This is the fixed base of a drone's rotor motor. It joins bearings, stator and arm.

Datum: motor axis on the mounting table, z up, x away from the hub.
- Table: four M4 screws from below at x −30 and 22, y ±24, reaching 10 mm up.
- Two bearings, 28 x 12 x 8 mm, at z 9 to 17 and 32 to 40. The shaft's end hangs down to z 5.
- Stator: 54 mm bore, z 27 to 42; its windings reach 4 mm lower, between radii 31 and 43.
- Rotor: 100 mm ring from z 26.5 up; 16 mm boss down to z 41; roof at z 48.
- Phase plug, glued inside the base: body at x −47 to −42, y ±11, z 11 to 17. Its three 5 mm contacts pass out toward −x at z 14, y −8, 0 and 8.
- 134 N upward, 4.5 N m, 3,950 rpm.
- The rotor draws cooling air up through the base. Outdoor use, 900 a year.

Bearings and stator must share one axis, so the carrier is turned from 6061 and only then milled. The bearings press in from either side against one shoulder with a 25.4 mm bore. Upward thrust on the lower bearing pushes it against that shoulder, not out of its seat.

The stator's seat surrounds the upper bearing. Between them ten 10.5 mm holes carry air up the middle; they leave about 1.2 mm of metal on either side, which is as far as I open them.

The base stands on four 10 mm feet, 9 mm high, so air gets in underneath and the shaft's end has room. Beyond x 38 the skirt runs down to the table. The feet are threaded right through, 11 mm, for the screws' 10.

A trough with a 2 mm floor and a 1.5 mm outer wall clears the windings. Two 14 mm slots in that wall let in more air, and three holes take the contacts.

CAD program (CadQuery, mm):

```python
"""Stator carrier. The motor's base: a seat for a 6001 bearing from either side, and the stator's seat round the upper one. The origin lies on the motor axis, 24 mm below the mounting table, so z here is the brief's z plus 24."""

import cadquery as cq

BOTH = (-1, 1)

PLAY = 0.04
TABLE_TOP = 24
MOTOR_FEET, FOOT_D, SKIRT_X = [(x, side * 24) for x in (-30, 22) for side in BOTH], 10, 38
CAN_D = 100
BASE_Z = 33
BASE_FLOOR = 35
SEAM_Z = 50
CAN_WALL = 2
STATOR_BORE = 54
STATOR_Z = 51
STACK_H = 15
STACK_TOP = STATOR_Z + STACK_H
BEARING_D = 28
BEARING_W = 8
BEARING_TOP = 64
LIP_D = 25.4
BEARING_ZS, SEAT_R = (BEARING_TOP - BEARING_W, BASE_Z), (BEARING_D - 0.02) / 2  # seats N7
COOLING_R, COOLING_D = 20.5, 10.5
PHASE_YS = (-8, 0, 8)
PHASE_Z = 38
BARREL_D = 5
SKIRT_WALL = 1.5
INLET_ANGLE, INLET_W = 145, 14

CARRIER = [(BEARING_D / 2 + 4, TABLE_TOP), (CAN_D / 2, TABLE_TOP), (CAN_D / 2, SEAM_Z), (STATOR_BORE / 2 + 1.5, SEAM_Z), (STATOR_BORE / 2 + 1.5, STATOR_Z), ((STATOR_BORE - PLAY) / 2, STATOR_Z),
           ((STATOR_BORE - PLAY) / 2, STACK_TOP - 0.5), (STATOR_BORE / 2 - 0.5, STACK_TOP), (SEAT_R + 0.5, STACK_TOP), (SEAT_R, STACK_TOP - 0.5), (SEAT_R, BEARING_ZS[0]), (LIP_D / 2, BEARING_ZS[0]),
           (LIP_D / 2, BASE_Z + BEARING_W), (SEAT_R, BASE_Z + BEARING_W), (SEAT_R, BASE_Z + 0.5), (SEAT_R + 0.5, BASE_Z), (BEARING_D / 2 + 4, BASE_Z)]

carrier = cq.Workplane("XZ").polyline(CARRIER).close().revolve(360, (0, 0, 0), (0, 1, 0))

# air gap that leaves four feet and the outer skirt
air_gap = (
    cq.Workplane("XY", origin=(0, 0, TABLE_TOP))
    .moveTo((SKIRT_X - CAN_D) / 2, 0)
    .rect(SKIRT_X + CAN_D, 2 * CAN_D)
    .pushPoints(MOTOR_FEET)
    .circle(FOOT_D / 2)
    .extrude(BASE_Z - TABLE_TOP)
)

# room for the winding heads, and two air inlets
floor = cq.Workplane("XY", origin=(0, 0, BASE_FLOOR))
winding_room = floor.circle(CAN_D / 2 - SKIRT_WALL).circle(STATOR_BORE / 2 + 1.5).extrude(SEAM_Z - BASE_FLOOR)
inlets = (
    floor.polarArray(CAN_D / 2, INLET_ANGLE, 360 - 2 * INLET_ANGLE, 2)
    .rect(8, INLET_W)
    .extrude(SEAM_Z - BASE_FLOOR)
)

cooling_holes = (
    cq.Workplane("XY", origin=(0, 0, BASE_Z))
    .polarArray(COOLING_R, 18, 360, 10)
    .circle(COOLING_D / 2)
    .extrude(STACK_TOP)
)
foot_holes = (
    cq.Workplane("XY", origin=(0, 0, TABLE_TOP))
    .pushPoints(MOTOR_FEET)
    .circle(4 / 2)
    .extrude(BASE_FLOOR - TABLE_TOP)
)
phase_holes = (
    cq.Workplane("YZ", origin=(-CAN_D / 2, 0, PHASE_Z))
    .pushPoints([(y, 0) for y in PHASE_YS])
    .circle((BARREL_D + 0.1) / 2)
    .extrude(2 * CAN_WALL, both=True)
)

result = (
    carrier.cut(air_gap)
    .cut(winding_room)
    .cut(inlets)
    .cut(cooling_holes)
    .cut(foot_holes)
    .cut(phase_holes)
)
```
